An uncrewed aircraft carries its camera in a bay that opens downward. We need the cover for that bay, one per aircraft, 20 a year.

Take the centre of the bay's flat sill as datum, x forward, z up. The opening in the hull runs from x -124 to 124, over the hull's full width. The belly's keel lies about 36 mm below the sill, and the cover must continue the hull's curve. Two M4 inserts in the sill open downward at x ±116, y 0. A payload tray, 214 x 148 mm and 3 mm thick, is screwed under the sill, with screw heads 1.7 mm high.

The camera looks straight down at x 0, y 0 through a clear pane of 74 x 66 x 2 mm, which the cover holds; at least 60 x 50 mm must stay clear. Air loads reach about 20 N at 100 km/h. Expect wet grass and showers. Crews remove the cover in the field with one hex key.

The cover is a piece of curved hull with a window seat and two screw columns, so it is sintered in PA12 and painted to match.

It is 247.4 mm long, which leaves 0.3 mm at each end. The skin is 1 mm. Its upper edge turns inward as a 1.5 mm flange that bears on the sill; the hole inside this flange is 152 mm wide, so the tray and its screw heads fit within.

The screws pass through 12 mm columns 32 mm tall. These take the clamping force past the thin skin, and the heads sit in recesses below the hull's surface.

The pane is bonded from inside into a pocket with 0.15 mm of play, on a 5 mm ledge. That leaves 64 x 56 mm clear. The pane's raised seat dams the keel, so the cover has two 5 mm drains, behind and ahead of the pane at x ±70, y 0. With the rear one alone, a pool about 3 mm deep would stay ahead of the pane.

The part in CadQuery (millimetres):

```python
"""Belly hatch. It covers the payload's tray, and holds the pane that a camera looks through.

The origin is the aircraft's: the brief's datum, the centre of the sill, lies at x 20, y 0, z 272.
"""

import math
import cadquery as cq

GLUE = 0.15
SEAM = 0.3
FUSELAGE = [(-780, 38, 318, 397, 2.3), (-666, 62, 274, 414, 2.5), (-555, 82, 241, 430, 2.6), (-430, 94, 235, 446, 2.7),
            (-200, 100, 235, 466, 2.7), (100, 100, 236, 472, 2.7), (500, 100, 238, 472, 2.6), (720, 96, 246, 468, 2.4),
            (900, 82, 263, 450, 2.2), (1050, 57, 286, 416, 2), (1160, 27, 312, 370, 2), (1216, 6, 329, 341, 2)]
WALL = 1
DRAIN_D = 5
PAYLOAD_X = 20
SILL_Z = 272
PAYLOAD_TRAY_HALF = 74
BELLY, BELLY_GRIP, PANE, PANE_Z, PANE_LAP = (PAYLOAD_X - 124, PAYLOAD_X + 124), 32, (74, 66, 2), 240, 5
FAR = 2000


def above(z):
    return cq.Workplane("XY", origin=(0, 0, z)).rect(2 * FAR, 2 * FAR).extrude(FAR - z)


def posts(xs, d, z0, z1):
    return cq.Workplane("XY", origin=(0, 0, z0)).pushPoints([(x, 0) for x in xs]).circle(d / 2).extrude(z1 - z0)


def eased(rows, x):
    """The row at x, on curves that pass through the given rows and never overshoot them."""
    k = min(max(sum(r[0] <= x for r in rows) - 1, 0), len(rows) - 2)

    def slope(i, c):
        p, q = ((rows[j + 1][c] - rows[j][c]) / (rows[j + 1][0] - rows[j][0]) for j in (max(i - 1, 0), min(i, len(rows) - 2)))
        return 2 * p * q / (p + q) if p * q > 0 else 0

    h = rows[k + 1][0] - rows[k][0]
    t = (x - rows[k][0]) / h
    return [(1 + 2 * t) * (1 - t) ** 2 * rows[k][c] + t * (1 - t) ** 2 * h * slope(k, c)
            + t * t * (3 - 2 * t) * rows[k + 1][c] + t * t * (t - 1) * h * slope(k + 1, c) for c in range(1, len(rows[0]))]


def hull_quarter(rows, x, side, up, inset=0.0):
    """The poles of one quarter of the ring at x, from the keel or crown to the widest line."""
    row, ahead = eased(rows, x), eased(rows, x + 0.1)
    half, low, high = (v + way * inset * math.hypot(1, (w - v) / 0.1) for v, w, way in zip(row, ahead, (-1, 1, -1)))
    full = (2 ** (-1 / row[3]) - 0.5) / 0.375
    return [cq.Vector(x, side * half * u, (low + high + up * (high - low) * w) / 2) for u, w in ((0, 1), (full, 1), (1, full), (1, 0))]


def hull_ring(rows, x, inset=0.0):
    return cq.Wire.assembleEdges([cq.Edge.makeBezier(hull_quarter(rows, x, side, up, inset)[::side * up])
                                  for side, up in ((1, 1), (1, -1), (-1, -1), (-1, 1))])


def hull(rows, x0, x1, inset=0.0, step=45):
    """The hull from x0 to x1, or what lies so far inside it, lofted through rings that stand closer where its width changes fast."""
    xs, run = [x0 + (x1 - x0) * k / 800 for k in range(801)], [0]
    halves = [eased(rows, x)[0] for x in xs]
    for a, b in zip(halves, halves[1:]):
        run.append(run[-1] + math.hypot(xs[1] - xs[0], 1.5 * (b - a)))
    count = max(round(run[-1] / step), 2)
    stations = [xs[sum(r <= run[-1] * k / count - 1e-6 for r in run)] for k in range(count + 1)]
    return cq.Workplane(obj=cq.Solid.makeLoft([hull_ring(rows, x, inset) for x in stations]))


BELLY_INSERTS = (BELLY[0] + 8, BELLY[1] - 8)


def opening(x0, x1, half, z0, z1, radius=6):
    return (
        cq.Workplane("XY", origin=((x0 + x1) / 2, 0, z0))
        .rect(x1 - x0, 2 * half)
        .extrude(z1 - z0)
        .edges("|Z")
        .fillet(radius)
    )


def pane_outline(grow, z0, z1):
    return opening(PAYLOAD_X - PANE[0] / 2 - grow, PAYLOAD_X + PANE[0] / 2 + grow, PANE[1] / 2 + grow, z0, z1, 10 + grow)


x0, x1, rim = BELLY[0] + SEAM, BELLY[1] - SEAM, SILL_Z - 1.5

room = (
    hull(FUSELAGE, x0 + WALL, x1 - WALL, WALL, 90)
    .cut(above(rim))
    .union(opening(x0 + 4, x1 - 4, PAYLOAD_TRAY_HALF + 2, rim - 0.5, SILL_Z + 1))
    .cut(pane_outline(2, 220, PANE_Z + PANE[2]))
    .cut(posts(BELLY_INSERTS, 12, SILL_Z - 50, SILL_Z + 2))
)

hatch = (
    hull(FUSELAGE, x0, x1, step=90)
    .cut(above(SILL_Z))
    .cut(room)
    .cut(pane_outline(-PANE_LAP, 220, PANE_Z + 1))
    .cut(pane_outline(GLUE, PANE_Z, PANE_Z + 5))
    .cut(posts(BELLY_INSERTS, 4.5, SILL_Z - 50, SILL_Z + 1))
    .cut(posts(BELLY_INSERTS, 8.2, SILL_Z - 50, SILL_Z - BELLY_GRIP))
    .cut(posts((PAYLOAD_X - 70, PAYLOAD_X + 70), DRAIN_D, 225, 245))  # drains behind and ahead of the pane, whose seat dams the keel
)

result = hatch
```
